An ankle drive in a walking robot's shank moves the foot through a push rod, and this arm links the two. The drive gives up to 20 N m. Its output is a 38 mm flange with a centring boss 16 mm across and 1.5 mm high, six M3 threads on a 28 mm circle, and a 3 mm dowel on that circle, midway between two threads, standing out 3 mm. The rod's ball joint is 12 mm wide. Its centre must lie 44 mm from the axis, in line with the dowel, and 6 mm to the drive's side of the flange's face. An M5 x 18 screw comes through the joint from that side. On the other side a cover stands only 7 mm from the flange's face. Each robot has four, which makes 2,000 a year.

Seven millimetres to the cover is the tightest limit, so the arm is a flat plate, 6 mm thick, with nothing standing out of it. The six button heads lie in recesses 3 mm deep. The M5 screw uses 12 mm in the joint and the last 6 mm fill the thread in the arm.

The outline is a 38 mm disc over the flange, running in straight lines to a 13 mm end round the joint's screw. With the rod square to the arm its force is 20 / 0.044 = 455 N. At the flange's edge, 25 mm from the rod, the arm is 28 mm wide and bends at only 14 MPa. The thread for the joint is the more critical place, and with the force 6 mm off the face it is the reason for 7075.

The centre bore fits the boss and goes right through. The dowel sets the arm's angle on the drive and keeps it there. Recesses and fits need a mill anyway, so the whole part is milled from plate.

The part in CadQuery (millimetres):

```python
"""Crank. It lies on an ankle drive's flange, with its lever along y."""

import math
import cadquery as cq

CLEARANCE = {2: 2.4, 2.5: 2.9, 3: 3.4, 4: 4.5, 5: 5.5}
DOWEL_D = 3
PRESS = 0.02
SLIP = 0.04
LEAD = 0.4

# the leg drive's output flange
FLANGE_D = 38
CIRCLE = 28  # the output's bolt circle
SCREW = 3
PILOT = 16

CRANK_T = 6
LEVER = 44
LEVER_R = 6.5
GRIP = 3  # the metal under the screws' heads
HEAD = 5.7

# where the straight flanks touch the two round ends
flange_r = FLANGE_D / 2
slope = math.asin((flange_r - LEVER_R) / LEVER)
across, up = math.cos(slope), math.sin(slope)

crank = (
    cq.Workplane("XY")
    .moveTo(flange_r * across, flange_r * up)
    .lineTo(LEVER_R * across, LEVER + LEVER_R * up)
    .threePointArc((0, LEVER + LEVER_R), (-LEVER_R * across, LEVER + LEVER_R * up))
    .lineTo(-flange_r * across, flange_r * up)
    .threePointArc((0, -flange_r), (flange_r * across, flange_r * up))
    .close()
    .extrude(CRANK_T)
)

# pilot, with its lead-in on the flange's side
crank = (
    crank.faces(">Z").workplane(origin=(0, 0, 0))
    .hole(PILOT + SLIP)
    .edges(cq.selectors.NearestToPointSelector((0, 0, 0)))
    .chamfer(LEAD)
)

# bolt circle
crank = (
    crank.faces(">Z").workplane(origin=(0, 0, 0))
    .polarArray(CIRCLE / 2, 0, 360, 6)
    .cboreHole(CLEARANCE[SCREW], HEAD + 0.4, CRANK_T - GRIP)
)

# dowel hole
crank = (
    crank.faces(">Z").workplane(origin=(0, 0, 0))
    .pushPoints([(0, CIRCLE / 2)])
    .hole(DOWEL_D + PRESS)
)

# A tapped hole at its major diameter
crank = (
    crank.faces(">Z").workplane(origin=(0, 0, 0))
    .pushPoints([(0, LEVER)])
    .hole(5)
)

result = crank
```
